- One sits on each end of a stator stack, and the coils are wound over it. It keeps the wire off the iron and in place.
- Datum: motor axis, and the stack's end face as z = 0.
- Under it are twelve teeth, 7 wide and 30° apart. The slots between them end at radius 39.
- Slot film, 0.35 thick, stands 3 out of the stack along both sides of each tooth.
- Each coil lies between radius 29.3 and 37.3. Its outermost turns rise to z = 8.6.
- Wire is 0.53 thick and is laid under tension by a guide that passes between the teeth.
- Room: inside radius 41.4, up to z = 12; the rotor turns within radius 25.
- 600 V link, about 140 °C, resin impregnation.
- Needed: 60,000 a year.

PPS with 40 % glass stands 140 °C and the pull of the wire. Injection moulding joins all twelve teeth in one piece, so one placement covers a stack end.

A saddle 3.5 high lies on each tooth. Its shoulders have a radius of about 3.2, so the wire bends round them and not over the tooth's sharp edge. The saddles are only as wide as the tooth, which leaves the film's ends standing free on both sides.

Toward the rotor each saddle has a guard 7.5 high, from radius 28.1 to 29.3, that stops the turns sliding inward. Outside, a common rim 9 high ties the saddles together and holds the coils in. It ends at radius 40.8 and thins from 1.25 to 0.95. Everything rises from the face on the stack and has draft, so a simple two-part mould is enough.

The part in FreeCAD (millimetres):

```python
"""End insulator. A rim with twelve saddles that carry the end turns, each with a guard toward the bore."""

import math

import FreeCAD as App
import Part
from FreeCAD import Vector

SLOTS = 12
TOOTH_W = 7
LINER_T = 0.35
SADDLE_T = 3.5
GUARD_H = 9
COIL_FROM = 29.3
HALF_PITCH = 180 / SLOTS
COIL_W = TOOTH_W + 2 * LINER_T
DRAFT = math.tan(math.radians(1))


def prism(points, direction):
    """A closed outline of 3D points, extruded along direction."""
    return Part.Face(Part.makePolygon(points + points[:1])).extrude(direction)


INSULATOR_R, GUARD_LESS = 40.8, 1.5  # the guards are lower than the rim

rim = Part.makeCone(INSULATOR_R, INSULATOR_R - 0.15, GUARD_H).cut(
    Part.makeCone(INSULATOR_R - 1.25, INSULATOR_R - 1.1, GUARD_H)
)

saddle = Part.makeBox(INSULATOR_R - COIL_FROM, COIL_W, SADDLE_T, Vector(COIL_FROM - 0.6, -COIL_W / 2, 0))
top_edges = [
    e for e in saddle.Edges
    if e.CenterOfMass.z > SADDLE_T - 0.01 and abs(e.CenterOfMass.y) > COIL_W / 2 - 0.01
]
saddle = saddle.makeFillet(SADDLE_T - 0.3, top_edges)

guard_top = GUARD_H - GUARD_LESS
guard = prism(
    [
        Vector(COIL_FROM - 1.2, -COIL_W / 2, 0),
        Vector(COIL_FROM, -COIL_W / 2, 0),
        Vector(COIL_FROM - guard_top * DRAFT, -COIL_W / 2, guard_top),
        Vector(COIL_FROM - 1.2 + guard_top * DRAFT, -COIL_W / 2, guard_top),
    ],
    Vector(0, COIL_W, 0),
)

# room for the liners' cuffs
cuff = prism(
    [
        Vector(COIL_FROM - 7, TOOTH_W / 2, 0),
        Vector(COIL_FROM - 7, TOOTH_W / 2 + 2, 0),
        Vector(COIL_FROM - 7, TOOTH_W / 2 + 2, GUARD_H),
        Vector(COIL_FROM - 7, TOOTH_W / 2 - GUARD_H * DRAFT, GUARD_H),
    ],
    Vector(20, 0, 0),
)
saddle = saddle.fuse(guard).cut(cuff).cut(cuff.mirror(Vector(0, 0, 0), Vector(0, 1, 0)))

saddles = [
    saddle.rotated(Vector(0, 0, 0), Vector(0, 0, 1), HALF_PITCH + i * 360 / SLOTS)
    for i in range(SLOTS)
]

result = rim.multiFuse(saddles).removeSplitter()
Part.show(result)
```
